The back of a blown HDPE decoy hull has a routed hole that is too rough to seal against. This part turns it into a proper hatch. Datum: the hull's seat, on the hatch axis, z outward.

- Hull: hole 60 mm, seat 65.6 mm across. The joint is permanent and watertight.
- Cap: a soft plug 55.8 mm across, with a bead of 58.5 mm at z = −2.1 to −2.6. It must snap in and seal. Its rim rests at z = 1.5.
- Switch panel: 55.4 mm disc, underside at z = −10, over a sponge gasket squeezed to 1.3 mm. Its rim below is 51.2 mm across. Two 2.9 × 13 mm screws at y = ±24 reach z = −20.5.
- The way through must pass a board 50.8 mm round with flats 40 mm apart across y. Before it, two motor pods, 49 mm across their ears, go into the hull the same way.

A battery unit of about 0.3 kg hangs from those screws and is drawn out past this part, with its wires. 2,000 a year.

A permanent watertight joint to an HDPE hull means a weld, so the collar is injection moulded in HDPE. A flange, 65 × 1.5 mm, lies on the seat, and a 59.7 mm spigot centres it in the hole.

The bore is 56 mm at the bottom and opens by 1°. A groove 57.4 mm across takes the cap's bead with 0.55 mm of squeeze a side. It is shallow enough to strip off the mould's core.

A ledge at z = −11.3 puts the gasket at 1.3 mm. Its 51.6 mm bore passes the board with 0.4 mm a side. Below it the tube widens like a funnel down to z = −16, so the battery unit finds its way out.

Two lugs of 6.4 mm hang at y = ±24 and leave 41.6 mm between them for the board's flats. The motor pods, 30 mm wide the other way, pass between them with their ears along x. Each holds its screw over 9.2 mm, tip included. They end in cones that no wire can hook under, and ribs tie them to the tube.

CAD program (CadQuery, mm):

```python
"""Hatch collar. Hot-plate welded into the empty hull, in a nest that sets its lugs athwart. The groove takes the cap's bead, the ledge the panel's gasket; the funnel under it leads the battery unit out."""

import math
import cadquery as cq

DRAFT, LOW_DRAFT = 1, 0.6
TAN, LOW_TAN = math.tan(math.radians(DRAFT)), math.tan(math.radians(LOW_DRAFT))
PILOT = {2.2: 1.7, 2.9: 2.3, 3.5: 2.7}  # for thread-forming screws
BOSS_D = 6.4
LEAD_IN = 0.4
SQUEEZED = 1.3
WELD_PLAY = 0.3  # of a collar's spigot in its routed hole
FLANGE_D, FLANGE_T = 65, 1.5
HATCH_HOLE_D = 60
HATCH_BORE = 56
HATCH_TUBE = 16
CAP_GROOVE_D = 57.4
CAP_BEAD_Z = -2.1
PANEL_Z = -10
LEDGE_Z, LEDGE_BORE, LEDGE_T = PANEL_Z - SQUEEZED, 51.6, 1.2  # the panel's gasket lies on this ledge; pods and battery unit pass its bore
PANEL_LUG_Y, PANEL_LUG_LONG, LUG_CONE = 24, 10.5, 3
SIDES = (-1, 1)  # left, right


def turned(points):
    """A solid of revolution about Z from (radius, z) corners."""
    return cq.Workplane("XZ").polyline(points).close().revolve(360, (0, 0, 0), (0, 1, 0))


def pointed_boss(d, long):
    """A drafted post that hangs from z = 0, with a coned end, which nothing can hook under."""
    r = d / 2 - long * TAN
    return turned([(0, 0), (d / 2, 0), (r, -long), (0.5, -long - LUG_CONE), (0, -long - LUG_CONE)])


def pilot_hole(screw, deep):
    """A cored hole down from z = 0 for a thread-forming screw, with its lead-in."""
    r, drawn = PILOT[screw] / 2, deep / 2 * LOW_TAN
    return turned([(0, 0), (r + drawn + LEAD_IN, 0), (r + drawn, -LEAD_IN), (r - drawn, -deep), (0, -deep)])


out, bore, flange, ledge = (HATCH_HOLE_D - WELD_PLAY) / 2, HATCH_BORE / 2, FLANGE_D / 2, LEDGE_BORE / 2
at = lambda z: (bore + (z - LEDGE_Z) * TAN, z)
groove = [at(CAP_BEAD_Z + 0.7), (CAP_GROOVE_D / 2, CAP_BEAD_Z + 0.1), (CAP_GROOVE_D / 2 - 0.05, CAP_BEAD_Z - 1), at(CAP_BEAD_Z - 2.2)]
collar = turned([(flange, 0), (flange, FLANGE_T), (bore + 0.8, FLANGE_T), at(FLANGE_T - 0.8), *groove, at(LEDGE_Z), (ledge, LEDGE_Z), (ledge + LEDGE_T * TAN, LEDGE_Z - LEDGE_T),
                 (out - 1.2, -HATCH_TUBE), (out - 0.6, -HATCH_TUBE), (out - 0.15, 1 - HATCH_TUBE), (out, -2.5), (out, 0)])
for s in SIDES:
    collar = collar.union(pointed_boss(BOSS_D, PANEL_LUG_LONG).translate((0, s * PANEL_LUG_Y, LEDGE_Z)))
    web = (
        cq.Workplane(cq.Plane(origin=(0, s * (PANEL_LUG_Y + out - 0.9) / 2, LEDGE_Z), xDir=(1, 0, 0), normal=(0, 0, -1)))
        .rect(BOSS_D - 1.4, out - 0.9 - PANEL_LUG_Y)
        .extrude(HATCH_TUBE + LEDGE_Z - 0.3, taper=DRAFT)
    )
    collar = collar.union(web)
for s in SIDES:
    collar = collar.cut(pilot_hole(2.9, PANEL_LUG_LONG).translate((0, s * PANEL_LUG_Y, LEDGE_Z)))

result = collar
```
